- Closes one end of a ball-lifting roller, carries it on a bearing and takes its drive.
- Datum: the end face of the roller's tube; distances run outwards.
- Tube: 36 mm bore, 40 mm outside. The hose on it is 45 mm in diameter and ends at the datum.
- Bearing: 30 × 37 × 4 mm, from 2 to 6 mm. Its inner ring, 32.2 mm outside, stands still on a fixed sleeve.
- Drive pinion: module 1, 34 teeth, 20° pressure angle, 8 mm wide, from 1.5 to 9.5 mm, centre distance 40 mm.
- A fixed wall is at 14 mm.
- 360 rpm, 0.34 N·m peak, in dust and without oil.
- One a year.

The centre distance sets the teeth: 2 × 40 − 34 = 46, at module 1. Peak tooth force is 0.34 / 0.023 = 15 N. Over 8 mm of width, with a form factor of 0.4, that is about 5 MPa, so aluminium is strong enough. Anodising guards the dry teeth against wear.

Gear, bearing seat and spigot are one piece, turned and then hobbed on the seat, so that the teeth run true to the bearing. The spigot is 35.7 mm in diameter and 9 mm long, which leaves a thin gap for adhesive in the tube. The seat is 37.04 mm, for retaining compound. A 2 mm web places the bearing, and its 33 mm bore clears the still inner ring.

The toothed part is 9.5 mm long and so covers the whole pinion, 4.5 mm short of the wall. Between tooth roots and seat, 3.2 mm of metal remains.

The model, in CadQuery:

```python
"""Roller gear."""

import math
import cadquery as cq

BEARING_D = 37
END_SEAT_D = BEARING_D + 0.04
END_L, END_WEB, END_SPIGOT, END_SPIGOT_D, END_BORE = 9.5, 2, 9, 35.7, 33
ROLLER_GEAR = (1, 46)
PRESSURE_ANGLE = 20
BACKLASH = 0.08


def turned(points):
    """A round piece from half of its section, as (radius, z)."""
    return cq.Workplane("XZ").polyline(points).close().revolve(360, (0, 0, 0), (0, 1, 0))


def polar(r, angle):
    return r * math.cos(angle), r * math.sin(angle)


def spur(module, teeth):
    """Involute teeth, the first on +x."""
    pitch = module * teeth / 2
    base, root, tip = pitch * math.cos(math.radians(PRESSURE_ANGLE)), pitch - 1.25 * module, pitch + module
    step = 2 * math.pi / teeth

    def involute(r):
        pressure = math.acos(min(1, base / r))
        return math.tan(pressure) - pressure

    def flank(r, tooth, side):
        half = (math.pi * module / 2 - BACKLASH) / (2 * pitch) + involute(pitch) - involute(r)
        return polar(r, step * tooth + side * half)

    sketch = cq.Workplane("XY").moveTo(*flank(root, 0, -1))
    for k in range(teeth):
        sketch = (
            sketch
            .threePointArc(flank(pitch, k, -1), flank(tip, k, -1))
            .threePointArc(polar(tip, step * k), flank(tip, k, 1))
            .threePointArc(flank(pitch, k, 1), flank(root, k, 1))
            .threePointArc(polar(root, step * (k + 0.5)), flank(root, k + 1, -1))
        )
    return sketch.close()


section = spur(*ROLLER_GEAR)

spigot, seat, bore = END_SPIGOT_D / 2, END_SEAT_D / 2, END_BORE / 2
result = (
    section.extrude(END_L)
    .union(turned([(0, -END_SPIGOT), (spigot - 0.5, -END_SPIGOT), (spigot, 0.5 - END_SPIGOT), (spigot, 0), (0, 0)]))
    .cut(turned([(0, -END_SPIGOT), (bore, -END_SPIGOT), (bore, END_WEB), (seat, END_WEB), (seat, END_L - 0.5), (seat + 0.5, END_L), (0, END_L)]))
)
```
